A tensioner's arm is damped by a plastic pad that rubs inside a fixed cup of 26.5 mm radius, and this part carries the pad and ties it to the arm without play. Heights count from the engine bracket, angles from the spring's upper leg: the spring's top coil has 22.3 mm outer radius and presses outward; its leg, 50.1 to 55.3 mm up and 31 mm long from the axis, pushes with up to 900 N towards an abutment on the arm, whose face is 2 mm from the leg. The pad is centred at −97.5°, spans 34° to either side and stands from 43 to 60.5 mm; near the leg the cup's edge is at 49 mm, and the arm's ceiling is at 66 mm. Yearly need: 50,000.

The 2 mm between leg and abutment sets the sheet: a tab of 2 mm mild steel fills it, and the spring's own force clamps it there. No fastener is needed, and the pad follows the smallest swing.

From the tab, a band runs back round the top coil to −132.5°, just past the pad's end. It lies on the coil at 22.3 mm radius, so the coil's outward push goes straight into the pad.

The band is 22.5 mm high, from 43 to 65.5 mm. Near the leg its lower part is cut away: the tab starts at 50 mm, 1 mm above the cup's edge, and the band bridges the leg from above. Three 4 mm holes let the pad's plastic through.

It is stamped flat with its holes and then bent. The tab's inner bend radius equals the sheet's thickness.

CAD program (OpenSCAD, mm):

```openscad
// Damping shoe.

$fn = 96;

BASE_TURN = -35;
WINDOW_ANGLES = [-171, -142];
FLOOR_T = 6;
SILL_Z = 49;
CEILING_Z = 66;
NOOK_R = 33;
LEG_ANGLE = -30.5;
// across and along the axis; the coils stay apart though coiling thickens their inner edge
WIRE = 5.6;
WIRE_H = 5.2;
COIL_R = 19.5;
FULL_COILS = 7;
PITCH = 6;
LEG_BEND_R = 9;
LEG_L = 5;
LEG_LEAD = asin((LEG_BEND_R + WIRE / 2) / (COIL_R + LEG_BEND_R));  // from the face that a leg lies on to the coil
COIL_START = WINDOW_ANGLES[0] + LEG_LEAD + 0.7;  // on the base, allowing for the wall's draft
COIL_END = LEG_ANGLE - LEG_LEAD;  // on the arm
COIL_TURN = 360 * FULL_COILS + COIL_END - COIL_START - BASE_TURN;
COIL_H = PITCH * COIL_TURN / 360;
SPRING_Z = FLOOR_T + WIRE_H / 2;
SPRING_TOP = SPRING_Z + COIL_H + WIRE_H / 2;
LEG_R = (COIL_R + LEG_BEND_R) * cos(LEG_LEAD) + LEG_L;
PAD_ANGLE = -128;
PAD_Z = 43;
PAD_H = 17.5;
PEG_D = 4;
PEG_ANGLES = [-18, 0, 18];
SHOE_T = 2;
SHOE_SPAN = 35;
SHOE_BEND = 2;
SHOE_TOP = CEILING_Z - 0.5;
TAB_Z = SILL_Z + 1;
// in degrees back from the tab
SHOE_STRAIGHT = 10;
SHOE_NOTCH = 28;
SHOE_R = COIL_R + WIRE / 2 + SHOE_T;
SHOE_END = PAD_ANGLE - SHOE_SPAN - LEG_ANGLE;
SHOE_CORNER = SHOE_R / cos(SHOE_STRAIGHT);
TAB_R = SHOE_CORNER + SHOE_BEND * tan(45 - SHOE_STRAIGHT / 2);

function polar(r, angle) = [r * cos(angle), r * sin(angle)];

// Points on an arc, both ends included.
function arc(r, start, end, centre = [0, 0]) =
    let (n = ceil(abs(end - start) * $fn / 360))
    [for (i = [0:n]) centre + polar(r, start + (end - start) * i / n)];

// A wedge from the axis, as wide as the notch.
module notch(length, top) {
    y = length * tan(SHOE_NOTCH);
    linear_extrude(top)
        polygon([[0, 0], [length, -y], [length, y]]);
}

// They fan out, and so lock the pad in the shoe's holes.
module pegs(turn = 0) {
    for (a = PEG_ANGLES)
        rotate([0, 0, turn + a])
            translate([COIL_R, 0, PAD_Z + PAD_H / 2])
                rotate([0, 90, 0])
                    cylinder(d = PEG_D, h = 3 * SHOE_T);
}

// A band round the top coil. It bridges the spring's leg, which clamps its tab to the arm, so that it follows without play
module band() {
    inner_r = SHOE_R - SHOE_T;
    bend_r = SHOE_BEND + SHOE_T;
    bend_start = 180 - SHOE_STRAIGHT;
    bend_centre = [TAB_R, -SHOE_BEND];

    polygon(concat(
        arc(SHOE_R, SHOE_END, -SHOE_STRAIGHT),
        arc(SHOE_BEND, bend_start, 90, bend_centre),
        [[LEG_R + 0.5, 0], [LEG_R + 0.5, SHOE_T]],
        arc(bend_r, 90, bend_start, bend_centre),
        arc(inner_r, -SHOE_STRAIGHT, SHOE_END)
    ));
}

difference() {
    translate([0, 0, PAD_Z])
        linear_extrude(SHOE_TOP - PAD_Z)
            band();
    notch(NOOK_R, TAB_Z);
    notch(TAB_R, SPRING_TOP);
    pegs(PAD_ANGLE - LEG_ANGLE);
}
```
